A drone's spray boom is a 25 mm aluminium tube that swings on a hinge at its inner end. This part connects the two. The datum is the hinge pin, 6 mm in diameter and vertical.

The boom is level. Its axis passes 21.2 mm to one side of the pin. The fixed block has two lugs with 22.2 mm between them, and its back wall is 15.3 mm from the pin. When the boom is spread, it must stop on a flat face of the block. That face lies on the two lugs only, above and below the gap. Seen from above it is square to the boom; with its casting draft it is 14.3 mm outboard of the pin beside the gap, and 14.2 mm at the lugs' outsides.

A sprung 8 mm plunger in the back wall points at the pin, at 45 degrees to the spread boom. Its tip reaches to 8 mm from the pin's axis, and draws back to 16 mm. It must lock the boom spread, and again when folded by 120 degrees.

The boom's weight makes about 8 N m at the hinge, plus shocks. One pattern for left and right; 3000 a year, in spray.

The boom has to be held beside its pin, not on it, so the shape is a hub with an arm to an offset socket. I cast it in A380, equal above and below its middle plane, so the same piece turns over for the other side.

The hub is 30 mm across and 22 mm high. It clears the lugs by 0.1 mm on each side and the back wall by 0.3 mm. Two 8.1 mm holes, 120 degrees apart, point at the pin and lock the boom at both ends of its swing. They are 8 mm deep, which gives the plunger 7 mm of hold: the outer 4 mm in the hub's whole rim, and the rest between the edges of the 4 mm web, since the pockets open the holes there. Drawn back, its tip clears the hub by 1 mm.

The socket takes 43 mm of the tube, with glue and an M4 cross bolt. Its wall is 2.9 mm. The socket's inner end is the stop: a 31 mm round face, milled square to the boom above, below and beside the tongue. Left as a cone for the die's draft, from 14.6 mm at its middle, it would stand 14.97 mm from the pin beside the gap and the lugs' face 14.32 mm, so 0.65 mm would stay open and the plunger alone would hold the boom. So I cast this end 1.2 mm nearer the pin and have it milled flat at 14.4 mm from it, which leaves less than 0.1 mm, within the plunger's play. The rim on the side away from the pin has a 1.5 mm chamfer at 45 degrees, or it would meet the edge of the back wall before the lugs; with the chamfer it clears that wall by 0.6 mm.

Pockets hollow the hub and the arm from both sides. The pin's hole is reamed after casting.

The model, in CadQuery:

```python
"""Boom root. A socket for the boom, with a tongue whose hub has a hole for the plunger at each end of the fold.

The origin lies on the boom's axis, which is x, and z is up; the hinge pin stands at x 18.4, y 21.2."""

import math
import cadquery as cq

BRACE = 25
BOOM_KNEE, BOOM_SWEEP = 80, 45
BOOM_PIN = (78, 28)
BOOM_FOLD = 120
BOOM_HUB = 15
BOOM_TONGUE = 11
BOOM_FACE, BOOM_START, BOOM_BOLT, BOOM_MOUTH, BOOM_SOCKET = 33, 37, 62, 80, 32
DRAFT = 1.5  # outside
UP, DOWN = (0, 0, 1), (0, 0, -1)
WEST = (-1, 0, 0)


def sin(angle):
    return math.sin(math.radians(angle))


def cos(angle):
    return math.cos(math.radians(angle))


def tan(angle):
    return math.tan(math.radians(angle))


def cone(at, along, d, length, draft=DRAFT):
    """A boss or a core pin, which narrows from its root."""
    return cq.Solid.makeCone(d / 2, d / 2 - length * tan(draft), length, cq.Vector(*at), cq.Vector(*along))


def hole_tool(at, along, d, depth, kind="drill", lead=0):
    r = d / 2
    profile = [(0, 0), *([(r + lead, 0), (r, lead)] if lead else [(r, 0)]), (r, depth)]
    profile += [(0, depth + (r / tan(59) if kind == "blind" else 0))]
    tool = cq.Workplane("XZ").polyline(profile).close().revolve(360, (0, 0), (0, 1))
    return tool.val().moved(cq.Location(cq.Plane(origin=at, normal=along)))


ROOT_PLANE = cq.Plane(origin=(BOOM_KNEE, 0, 0), xDir=(cos(BOOM_SWEEP), sin(BOOM_SWEEP), 0), normal=UP)
ROOT_PIN = ROOT_PLANE.toLocalCoords(cq.Vector(*BOOM_PIN)).toTuple()[:2]
BOOM_PIN_D = 6
BOOM_STOP = 14.4  # from the pin to the socket's milled end, which meets the lugs
ROOT_HOLES = [
    ((BOOM_MOUTH, 0, 0), WEST, BRACE + 0.25, BOOM_MOUTH - BOOM_START, "sunk", 0.5),
    ((*ROOT_PIN, BOOM_TONGUE), DOWN, BOOM_PIN_D, 2 * BOOM_TONGUE, "ream", 0.3),
    ((BOOM_BOLT, 0, BOOM_SOCKET / 2), DOWN, 4.5, BOOM_SOCKET),
    *[
        ((ROOT_PIN[0] - cos(a) * BOOM_HUB, ROOT_PIN[1] - sin(a) * BOOM_HUB, 0), (cos(a), sin(a), 0), 8.1, 8, "blind")
        for a in (90 - BOOM_SWEEP, 90 - BOOM_SWEEP - BOOM_FOLD)
    ],  # the plunger's holes: spread and folded
]


def root_casting():
    x, y = ROOT_PIN
    pocket = (
        cq.Sketch()
        .polygon([(x + 1, y - 8), (BOOM_FACE - 2.5, 1), (BOOM_FACE + 8, 13), (x + 7, y + 4), (x + 1, y - 8)])
        .vertices()
        .fillet(1)
    )
    hollow = (
        cq.Workplane("XY", origin=(0, 0, -BOOM_TONGUE))
        .placeSketch(pocket)
        .extrude(BOOM_TONGUE - 2, taper=3)
        .union(cone((x, y, -BOOM_TONGUE), UP, 2 * BOOM_HUB - 7.5, BOOM_TONGUE - 2, 3))
        .cut(cone((x, y, 0), DOWN, 13, BOOM_TONGUE, 3))
    )
    tongue = (
        cq.Workplane("XY")
        .polyline([(x - 4, y - 10), (BOOM_FACE - 3, -5), (BOOM_FACE + 3, -5), (BOOM_FACE + 20, 10), (x + 9, y + 9)])
        .close()
        .extrude(BOOM_TONGUE, taper=DRAFT)
        .union(cone((x, y, 0), UP, 2 * BOOM_HUB, BOOM_TONGUE))
        .mirror("XY", union=True)
        .cut(hollow)
        .cut(hollow.mirror("XY"))
    )
    profile = (
        cq.Sketch()
        .polygon([
            (BOOM_FACE - 1.2, 0),
            (BOOM_MOUTH, 0),
            (BOOM_MOUTH, BOOM_SOCKET / 2 - 0.5),
            (BOOM_FACE - 0.7, BOOM_SOCKET / 2 - 0.5),
            (BOOM_FACE - 1.2, 0),
        ])
        .vertices(">Y and (not >X)")
        .fillet(1)
    )
    socket = cq.Workplane("XY").placeSketch(profile).revolve(360, (0, 0, 0), (1, 0, 0))  # with stock on the stop
    for way in (UP, DOWN):
        tongue = tongue.union(cone((BOOM_BOLT, 0, 0), way, 11, BOOM_SOCKET / 2))
    return tongue.union(socket)


def mill_stop(part):
    """Cuts the socket's end flat above, below and beside the tongue, and chamfers its rim by 1.5 on the side away from the pin."""
    x, r, t = ROOT_PIN[0] + BOOM_STOP, BOOM_SOCKET / 2, BOOM_TONGUE
    end = (
        cq.Workplane("YZ", origin=(x - 2, 0, 0))
        .polyline([(-r, -r), (r, -r), (r, -t), (-7, -t), (-7, t), (r, t), (r, r), (-r, r)])
        .close()
        .extrude(2)
    )
    rim = (
        cq.Workplane("XY")
        .polyline([(x - 1, -13), (x - 1, -r), (x + 2, -r)])
        .close()
        .extrude(BOOM_SOCKET, both=True)
    )
    return part.cut(end).cut(rim)


part = mill_stop(root_casting())
for hole in ROOT_HOLES:
    part = part.cut(hole_tool(*hole))

result = part
```
